This is the front half of a toy robot's pelvis cover, which also holds the hip and waist parts in place; 100,000 are needed a year. Measured from the waist axis and the floor, with the front at -y, it meets the rear half at y = 0, where two 2.6 x 8 mm tapping screws arrive from behind at x ±23, z 181.4. Between the halves lie two 3 mm hip pins (z 168, ending at x ±45.8, up to 140 N on each outer end), a 16 mm upright journal whose lugs reach z 184, and a 4 mm ball with a 3.4 mm spring on the line z 187.7, from x 7 to 17.1. A hip frame 18 mm deep from the axis ends at z 181.4, the turning torso starts at z 191, and the thighs, which hang on the hip pins and reach up inside the cover to z 175, swing 5 degrees each way, with ornaments out to x 54 up to z 152.

The part is armour outside and a bearing block inside, so I mould it in ABS, which takes knocks and fine relief. Parting it at y = 0 lets each pin, the ball and the spring lie in half a groove, and no slide is needed for them.

- Walls are 1.6 mm with 1 degree of draft. The keel's foot runs back to the seam under the floor. Solid, it would be 4 mm thick with the floor and would sink, so it is cored from the seam, 5.3 mm wide there, which leaves 1.6 mm below and beside the core. The core's mouth shows below the rear half as a slit 0.8 mm high, under the body.
- Ribs carry the last 4 mm of each hip pin. A solid block there, 7.2 mm tall and, with the wall, about 5.6 mm thick at the seam, would be three and a half times the wall, and would sink the armour outside and slow the moulding. So a pocket from x 43 to 45 is cored out of each from the seam. It leaves a 1.2 mm rib and, on the wall, a 0.8 mm seat; the wall is about 2.4 mm thick at the pin and, as it leans inward, back to 1.6 mm within 4 mm of the seam. Webs of 1 mm above and below the pocket tie the rib to the wall, so that it doesn't stand on the front wall alone. The pin bears on 2 mm: 140 N on 2 x 3 mm is about 23 MPa, twice what a solid block would have, but under 60% of what ABS yields at.
- A shelf from z 184.2 to 185.4 lies over the journal's lugs and keeps the journal from pulling out. Its bore is 16.2 mm.
- The ball's channel is 4.2 mm wide, then 3.7 mm for the spring, which ends against a rib.
- Two ribs stop 0.05 mm short of the hip frame and steady it.
- The hem rises outward from z 144 to 158, clear of the thighs' ornaments.

Two bosses take the screws. Louvres, rivets and the keel are decoration.

The part in CadQuery (millimetres):

```python
"""Skirt front."""

import math
import cadquery as cq

WALL = 1.6  # of all shells
DRAFT, RIB_DRAFT = 1.0, 0.6
CORNER = WALL / 2
X, Y, Z = cq.Vector(1, 0, 0), cq.Vector(0, 1, 0), cq.Vector(0, 0, 1)
HIP_Z = 168
WAIST_Z = 191
BIG_SCREW = (2.6, 8, 4.9, 2.2)
SPIGOT = 0.8  # a boss enters the other half by SPIGOT
PIN = 3
RUN = 0.2
SKIRT_SEAM = [(36, 0, WAIST_Z), (40.3, 0, 187.5), (45.2, 0, 175), (46.9, 0, 157), (44, 0, 141.5)]
SKIRT = [(29, -18, 190.6), (12, -22, 190.5), (35, -15, 187), (42.3, -13, 172), (43.5, -15, 157), (12, -23.4, 142), (35, -20, 142),
         (12, -23.4, 170)]
HEM = [(10, 130), (10, 144.2), (50, 159), (50, 130)]
TASSET = [(11.5, -20, 189.2), (31, -16, 189.2), (36.3, -18.5, 167), (12, -22, 146), (11.8, -26, 188), (26.5, -23.4, 188),
          (30, -25.6, 170.4), (12.5, -27.6, 170), (12.5, -25.6, 147.5), (16, -24.6, 149)]
CODPIECE = [(11.4, -22, 189.7), (8.5, -27, 189), (7.2, -33, 181), (7.6, -33.4, 171), (8, -26.4, 144.2), (11, -24, 165), (9.6, -20, 142.4)]
KEEL = [(0, -37.6, 166.6), (3, -33, 169.6), (0, -30.4, 139.6), (3.7, -27, 139.8), (3.6, -32, 166)]
HIP_PLATE = [(40.6, 0, 188.6), (46.3, 0, 178), (48, 0, 163), (38.4, -10.5, 188.2), (44.2, -10, 177.6), (46, -9.5, 163.5), (34, -10, 186),
             (40, -10, 164)]
SKIRT_SCREWS = [(x, 0, 181.4) for x in (23, -23)]
FRAME = (9, 18, 143.6, 181.4)  # half width, half depth, bottom, top
JOURNAL_D = 16
SKIRT_SHELF = (184.2, 185.4)  # under which the lugs turn
BALL_D, BALL_Z, NOTCH_ROOT, NOTCH_FLANK = 4, 187.7, 6.2, 45
BALL_X = NOTCH_ROOT + BALL_D / 2 / math.cos(math.radians(NOTCH_FLANK))
BALL_SPRING_X = BALL_X + 1.5
SMALL_SPRING_FITTED = 6.6
HIP_PIN = (2.8, 43)  # from x, and its length: 4 of it lie in the skirt


def rectangle(u0, u1, v0, v1):
    return [(u0, v0), (u1, v0), (u1, v1), (u0, v1)]


def flipped(points):
    return [(-p[0], *p[1:]) for p in points]


def symmetric(points):
    """Half an outline or half a block's corners, completed across the first coordinate."""
    return points + flipped([p for p in points[::-1] if p[0]])


def twin(solids):
    return [*solids, *(solid.mirror("YZ") for solid in solids)]


def sewn(polygons):
    """The solid that flat polygons enclose."""
    faces = [cq.Face.makeFromWires(cq.Wire.makePolygon(polygon, close=True)) for polygon in polygons]
    return cq.Solid.makeSolid(cq.Shell.makeShell(faces))


def contour(outline, level, inset):
    """The corners of an outline (x, z) at y = level, set in by inset."""
    points = [cq.Vector(*p) for p in outline]
    turn = math.copysign(1, sum(a.cross(b).z for a, b in zip(points, points[1:] + points[:1])))
    corners = []
    for k, point in enumerate(points):
        into, out = (point - points[k - 1]).normalized(), (points[(k + 1) % len(points)] - point).normalized()
        p = point + Z.cross(into + out) * (turn * inset / (1 + into.dot(out)))
        corners.append(cq.Vector(p.x, level, p.y))
    return corners


def slab(outline, start, end, draft=DRAFT, inset=0):
    """An outline extruded along y from start to end; it narrows by the draft, or widens if that is negative."""
    lower = contour(outline, start, inset)
    upper = contour(outline, end, inset + abs(end - start) * math.tan(math.radians(draft)))
    return sewn([lower, upper] + [[lower[k - 1], lower[k], upper[k], upper[k - 1]] for k in range(len(lower))])


def section(at, way):
    """A workplane through the axis of a turned body: x is its radius, y its height along way."""
    radial = cq.Plane(at, None, way).rotated((0, 0, 37)).xDir
    return cq.Workplane(cq.Plane(at, radial, radial.cross(way)))


def turned(profile, at=(0, 0, 0), way=Z):
    """A profile of (radius, height) revolved about way."""
    outline = [(0, profile[0][1]), *profile, (0, profile[-1][1])]
    return section(at, way).polyline(outline).close().revolve(360, (0, 0), (0, 1)).solids().val()


def peg(at, way, d, length, draft=0):
    """A pin or a hole that starts with diameter d; it narrows by the draft, or widens if that is negative."""
    return turned([(d / 2, 0), (d / 2 - length * math.tan(math.radians(draft)), length)], at, way)


def dome(at, way, d, height, root=1.0):
    """A rivet head or stud whose root is sunk in the wall."""
    centre = (height**2 - (d / 2) ** 2) / (2 * height)
    radius, half = height - centre, math.atan2(d / 2, -centre) / 2
    return (
        section(at, way)
        .moveTo(0, -root)
        .lineTo(d / 2 + 0.03, -root)
        .lineTo(d / 2, 0)
        .threePointArc((radius * math.sin(half), centre + radius * math.cos(half)), (0, height))
        .close()
        .revolve(360, (0, 0), (0, 1))
        .solids()
        .val()
    )


def facet_planes(corners):
    """The planes (normal, distance) that wrap the corners and run back, drafted, to the seam."""
    dot = lambda a, b: a[0] * b[0] + a[1] * b[1] + a[2] * b[2]
    unit = lambda a: tuple(c / math.sqrt(dot(a, a)) for c in a)
    points, found = sorted({*corners, *((x, 0, z) for x, _, z in corners)}), []
    for i, a in enumerate(points):
        for j, b in enumerate(points[i + 1:], i + 2):
            for c in points[j:]:
                u, v = [q - p for p, q in zip(a, b)], [q - p for p, q in zip(a, c)]
                normal = (u[1] * v[2] - u[2] * v[1], u[2] * v[0] - u[0] * v[2], u[0] * v[1] - u[1] * v[0])
                area = math.sqrt(dot(normal, normal))
                for n in (unit(normal), unit([-k for k in normal])) if area > 1e-6 else ():
                    level = dot(n, a) + 1e-6
                    if all(dot(n, p) < level for p in points):
                        found.append((area, n))
    lean, normals = math.sin(math.radians(DRAFT)), []
    for _, n in sorted(found, reverse=True):
        if -0.5 < -n[1] < lean:
            n = unit((n[0], -lean, n[2]))
        if all(dot(n, m) < 0.9995 for m in normals):
            normals.append(n)
    return [(cq.Vector(*n), max(dot(n, p) for p in points)) for n in normals]


def facet(corners, wall=0):
    """A faceted block of armour through its corners. With a wall: the room inside, open at the seam; a negative one grows it."""
    planes = [(n, d - wall if n.y < 0.999 else d + (wall > 0) * 1.5) for n, d in facet_planes(corners)]
    polygons = []
    for normal, distance in planes:
        u = (X if abs(normal.x) < 0.7 else Y).cross(normal).normalized()
        v = normal.cross(u)
        polygon = [normal * distance + u * a + v * b for a, b in rectangle(-600, 600, -600, 600)]
        for n, d in (p for p in planes if p[0] is not normal):
            heights, kept = [n.dot(p) - d for p in polygon], []
            for k, (p, h) in enumerate(zip(polygon, heights)):
                if h * heights[k - 1] < 0:
                    kept.append(p + (polygon[k - 1] - p) * (h / (h - heights[k - 1])))
                kept += [p] * (h <= 0)
            polygon = [p for k, p in enumerate(kept) if (p - kept[k - 1]).Length > 1e-7]
        if len(polygon) > 2:
            polygons.append(polygon)
    return sewn(polygons)


def grown(solid, radius):
    """A solid grown by a radius, which rounds its edges."""
    return cq.Solid.makeSolid(max(solid.shell([], radius).Shells(), key=lambda shell: shell.Area()))


def armour(corners, edge):
    """A faceted block with rounded edges, which stands on the seam."""
    front = cq.Solid.makeBox(900, 450, 900, cq.Vector(-450, -450, -450))
    return grown(facet(corners, edge), edge).intersect(front).Solids()[0]


def chamber(corners, wall=WALL):
    """The room inside a faceted block, with round corners."""
    return grown(facet(corners, wall + CORNER), CORNER)


def united(solids):
    return solids[0].fuse(*solids[1:])


def relief(outlines, start, end, draft):
    lean = abs(end - start) / 2 * math.tan(math.radians(draft))
    return [slab(outline, start, end, draft, -lean) for outline in outlines]


def raised(outlines, start, end, body):
    """Reliefs that follow a face: the outlines, up to the grown body."""
    return [solid for part in relief(outlines, start, end, RIB_DRAFT) for solid in part.intersect(body).Solids()]


def sunk(outlines, start, end, body):
    """Recesses that follow a face: the outlines, down to the shrunk body."""
    return [solid for part in relief(outlines, start, end, -RIB_DRAFT) for solid in part.cut(body).Solids()]


def stroke(start, end, width):
    """The outline of a line of some width: a panel seam or a bead."""
    a, b = cq.Vector(*start), cq.Vector(*end)
    side = Z.cross((b - a).normalized()) * (width / 2)
    return [(p.x, p.y) for p in (a + side, b + side, b - side, a - side)]


def surface(corners, at, way):
    """Where the line through a point leaves a faceted block toward way."""
    at = cq.Vector(*at)
    return at + way * min((d - n.dot(at)) / n.dot(way) for n, d in facet_planes(corners) if n.dot(way) > 1e-6)


def nut_boss(at, way, screw):
    """The boss that a screw, driven along way, cuts into: its body, its spigot and its cored pilot hole."""
    d = screw[0]
    depth = 8 * d
    tip = [(d - 0.3, -SPIGOT), (d, -SPIGOT + 0.3), (d, 0), (d + 0.05, 0), (d + 0.06, 1)]
    pilot = [(d / 2 + 0.1, -SPIGOT - 0.1), (0.41 * d, -SPIGOT + 0.3), (0.41 * d - depth / 100, depth)]
    return peg(at, way, 2 * d + 0.1, 60, -RIB_DRAFT), turned(tip, at, way), turned(pilot, at, way)


pull, deep, spring_end = Y * -1, FRAME[1], BALL_SPRING_X + SMALL_SPRING_FITTED
rib = lambda outline, start=0: slab(outline, -start, -40, -RIB_DRAFT)
skirt, codpiece, keel = symmetric(SKIRT_SEAM + SKIRT), symmetric(CODPIECE), symmetric(KEEL)
blocks = [skirt, TASSET, flipped(TASSET), HIP_PLATE, flipped(HIP_PLATE), codpiece]

# ribs seat the ball, its spring and the hip pins' ends, retain the journal and hold the hip frame
shelf = JOURNAL_D / 2 + 3
ribs = [rib(rectangle(shelf - 2.6, shelf, SKIRT_SHELF[0], 190.2)), rib(rectangle(spring_end - 1.4, spring_end + 1.2, 183, 190.2)),
        rib(rectangle(spring_end - 1.3, SKIRT_SCREWS[0][0], SKIRT_SCREWS[0][2], 184))]
# a pocket round each hip pin's end leaves a thin rib, its two webs and a seat on the wall
pin_pocket = slab(rectangle(sum(HIP_PIN) - 2.8, sum(HIP_PIN) - 0.8, HIP_Z - 2.6, HIP_Z + 2.6), 1, -20, RIB_DRAFT)
ribs += twin(rib(rectangle(sum(HIP_PIN) - 4, 48, HIP_Z - 3.6, HIP_Z + 3.6)).cut(pin_pocket).Solids())
ribs += [rib(rectangle(-shelf, shelf, *SKIRT_SHELF)), *(rib(rectangle(-10.4, 10.4, z, z + 1.2), deep + 0.05) for z in (172.5, 177))]

half = united([armour(b, 0.8) for b in blocks]).clean()
hip_louvres = [rectangle(38.4 + 1.9 * k, 50, z, z + 1) for k, z in enumerate((181, 174.5, 168))]
half = half.fuse(*twin(raised(hip_louvres, 0, -14, facet(HIP_PLATE, -0.5)))).clean()

# the step on the codpiece, keel, louvres, ribbed recesses and rivets
half = half.fuse(*raised([rectangle(-6.4, 6.4, 179.4, 188.4)], -25, -36, facet(codpiece, -0.9))).clean()
plate, louvre = facet(TASSET, 0.7), [(29, 167), (25.4, 168.4), (15.8, 155), (18.4, 152.4)]
half = half.fuse(armour(keel, 0.6), *twin(raised([louvre], -18, -32, facet(TASSET, -1)))).clean()
slots = [stroke((26.2 - 2.3 * k, 166 - 3.2 * k), (24.8 - 2.3 * k, 164 - 3.2 * k), 1.5) for k in range(4)]
half = half.cut(
    *twin(sunk([[(13.2, 187), (19.4, 187), (19, 176), (13.8, 170.6)]], -23, -32, plate) + sunk(slots, -20, -32, facet(TASSET, -0.4))),
    *sunk([rectangle(-6, 6, 177, 178.2)], -30, -36, facet(codpiece, 0.5)),
).clean()
bars = [rectangle(12.9, 19.8, z, z + 1.1) for z in (176.5, 178.7, 180.9, 183.1, 185.3)]
rivet = dome(surface(TASSET, (14.6, 0, 151.4), pull), pull, 2, 0.7)
half = half.fuse(*twin(raised(bars, -23, -32, facet(TASSET, 0.2)) + [rivet])).clean()

rooms = [chamber(b) for b in blocks]
rooms += [facet(keel, WALL)]  # the keel is cored from the seam, down through the floor
bosses, spigots, pilots = zip(*(nut_boss(at, pull, BIG_SCREW) for at in SKIRT_SCREWS))
half = half.cut(*united(rooms).cut(*ribs, *bosses).Solids()).clean()
half = half.fuse(*spigots).clean()
half = half.cut(*pilots).clean()

ball_seat = turned([((BALL_D + RUN) / 2, 7), ((BALL_D + RUN) / 2, BALL_X + 3), (1.85, BALL_X + 3), (1.85, spring_end)],
                   (0, 0, BALL_Z), X)
holes = [slab(HEM, 1, -40, -DRAFT), peg((41, 0, HIP_Z), X, PIN + 0.05, sum(HIP_PIN) - 40.8)]
half = half.cut(peg((0, 0, SKIRT_SHELF[0] - 1), Z, JOURNAL_D + RUN, 10), ball_seat, *twin(holes)).clean()

result = cq.Workplane(obj=half)
```
